The rear half of a rifle telescope needs a cover that gives grip and takes knocks. The aluminium tube under it is 38 mm across for 38.5 mm from the cover's front edge, then narrows to 36.4 mm at 40.5 mm, where the cover ends.

Seen from the eyepiece, two screw heads of 6.4 mm must stay reachable 17 mm from the front edge: one straight to the left, one at the upper right, 60 degrees above level. Both screws are fitted after the cover, and their heads then stand 2.4 mm out of the tube. A 2 mm set screw lies straight below, 32.75 mm from that edge. When the telescope swings aside, its left flank passes over a lever that allows 24.5 mm from the axis. Rain, water jets and -20 to +40 °C; 6,000 a year.

A rubber sleeve does this in one piece. EPDM would stand weather and stay flexible at -20 °C, but it swells in mineral gun oil, which a cover on a rifle will meet. So the sleeve is of chloroprene rubber, which stands oil far better and also copes with weather and -20 °C. The sleeve slides on from the rear without stretching, until its 36.4 mm rear opening closes on the tube's taper. Glue holds it from turning.

The sleeve is compression moulded over a core. Its wall is 2.2 mm over most of the length and thins towards the rear edge. Each side carries a boss with a flat 23 mm from the axis, 1.5 mm inside the lever's limit, and a shallow recess in that flat. Low spines along top and bottom and two shallow bands, all 0.4 mm, break up the surface.

The holes for the screw heads are 7 mm, that for the set screw 2.5 mm. The mould opens sideways, in line with the left hole. The one at the upper right and the small one below run across that direction and would lock the rubber in the tool, so both are cut after moulding.

CAD program (FreeCAD, mm):

```python
"""Armour, in chloroprene rubber: z runs back from its front edge, +X points left as seen from the eyepiece, and +Y down."""

import math

import FreeCAD as App
import Part
from FreeCAD import Vector

TUBE_D = 30
EDGE = 0.4
BODY_D = 38
BODY_L = 91.5
FLARE = 42
ARMOUR_Z = 51
ADJUST_Z = 68
BODY_OUT = [(TUBE_D - 1, 0), (TUBE_D, 0.5), (TUBE_D, FLARE), (BODY_D, ARMOUR_Z), (BODY_D, BODY_L - 2), (BODY_D - 1.6, BODY_L)]
FOCUS = 2.25
ADJUST_ANGLES = (0, 240)
BARREL_Z = 77.5
FOCUS_THREAD = 3
FOCUS_SCREW_D = 2
FOCUS_GROOVE = (28, FOCUS_THREAD, 2 * FOCUS + FOCUS_SCREW_D)
FOCUS_SCREW_Z = BARREL_Z + FOCUS_THREAD + FOCUS_GROOVE[2] / 2
ARMOUR_R, ARMOUR_L, ARMOUR_SLOPE, ARMOUR_END_R = 21.2, BODY_L - ARMOUR_Z, 35, 19.6
ARMOUR_INSIDE = [(d, z - ARMOUR_Z) for d, z in BODY_OUT[3:]]
SPINE_W, SPINE_H, BANDS, BAND_W, BAND_DEPTH, BAND_END = 8, 0.4, (7, 29), 3.4, 0.4, 18.4
BOSS_X, BOSS_HALF, BOSS_FOOT = 23, 6.2, 33
BOSS = [(1.6, 20.1, 20.5), (8.5, BOSS_X, 21.1), (30.5, BOSS_X, 21.1), (39.5, 19.9, 19.3)]  # z, height of the flat, radius at its foot
RECESS_Z, RECESS_L, RECESS_W, RECESS_R, RECESS_DEPTH = 19.5, 19.5, 7.4, 3, 1
ARMOUR_HOLES = [*[(7, a, ADJUST_Z - ARMOUR_Z) for a in ADJUST_ANGLES], (2.5, 90, FOCUS_SCREW_Z - ARMOUR_Z)]  # diameter, angle, z

ORIGIN = Vector(0, 0, 0)
AXIS = Vector(0, 0, 1)


def outline(corners):
    """A face in XZ through corners (u, v), or (u, v, radius) where they are rounded; the first is sharp."""
    points = [Vector(c[0], 0, c[1]) for c in corners]
    edges = []
    last = points[0]
    for corner, point, following in zip(corners[1:], points[1:], points[2:] + points[:1]):
        if len(corner) == 3:
            r = corner[2]
            back = (last - point).normalize()
            ahead = (following - point).normalize()
            half = back.getAngle(ahead) / 2
            start = point + back * (r / math.tan(half))
            middle = point + (back + ahead).normalize() * (r / math.sin(half) - r)
            end = point + ahead * (r / math.tan(half))
            edges.append(Part.LineSegment(last, start).toShape())
            edges.append(Part.Arc(start, middle, end).toShape())
            last = end
        else:
            edges.append(Part.LineSegment(last, point).toShape())
            last = point
    edges.append(Part.LineSegment(last, points[0]).toShape())
    return Part.Face(Part.Wire(edges))


def both_sides(corners):
    return corners + [(-u, *rest) for u, *rest in corners[::-1]]


def turned(corners):
    """The outline (radius, z) revolved about Z."""
    return outline(corners).revolve(ORIGIN, AXIS, 360)


def centred_box(x, y, z):
    return Part.makeBox(x, y, z, Vector(-x / 2, -y / 2, -z / 2))


def armour_skin(r):
    return turned([(0, 0), (r, 0, 1.6), (r, ARMOUR_SLOPE, 3), (ARMOUR_END_R, ARMOUR_L, 0.8), (0, ARMOUR_L)])


spines = armour_skin(ARMOUR_R + SPINE_H).common(centred_box(SPINE_W, 3 * ARMOUR_R, 3 * ARMOUR_L))

band_limits = centred_box(2 * BAND_END, 3 * ARMOUR_R, 3 * ARMOUR_L)
r = ARMOUR_R - BAND_DEPTH
bands = [
    turned([(r, z + EDGE), (r, z + BAND_W - EDGE), (r + 1, z + BAND_W + EDGE), (r + 1, z - EDGE)]).common(band_limits)
    for z in BANDS
]

sections = []
for z, x, r in BOSS:
    foot_x = r * math.cos(math.radians(BOSS_FOOT))
    foot_y = r * math.sin(math.radians(BOSS_FOOT))
    corners = both_sides([(foot_x, -foot_y), (x + 0.1, -BOSS_HALF), (x + 0.1, BOSS_HALF), (foot_x, foot_y)])
    sections.append(Part.makePolygon([Vector(u, v, z) for u, v in corners + corners[:1]]))
bosses = Part.makeLoft(sections, True, True)

# The seam of the skin is turned to lie under a spine
p = armour_skin(ARMOUR_R).rotated(ORIGIN, AXIS, 90)
for band in bands:
    p = p.cut(band)
p = p.fuse(spines).fuse(bosses).removeSplitter()

flats = [(BOSS[0][1], -1), *[(x, z) for z, x, _ in BOSS], (BOSS[-1][1], ARMOUR_L + 1)]
p = p.common(outline(both_sides(flats)).translated(Vector(0, -BOSS_X, 0)).extrude(Vector(0, 2 * BOSS_X, 0)))

recess = centred_box(RECESS_DEPTH, RECESS_W, RECESS_L)
along_x = [e for e in recess.Edges if abs(e.tangentAt(e.FirstParameter).x) > 0.9]
recess = recess.makeFillet(RECESS_R, along_x)
for side in (1, -1):
    p = p.cut(recess.translated(Vector(side * (BOSS_X - RECESS_DEPTH / 2), 0, RECESS_Z)))

p = p.cut(turned([(0, 0), *[(d / 2, z) for d, z in ARMOUR_INSIDE], (0, ARMOUR_L)]))

for d, angle, z in ARMOUR_HOLES:
    hole = Part.makeCylinder(d / 2, 6, Vector(BOSS_X, 0, z), Vector(-1, 0, 0))
    p = p.cut(hole.rotated(ORIGIN, AXIS, angle))

result = p
Part.show(result)
```
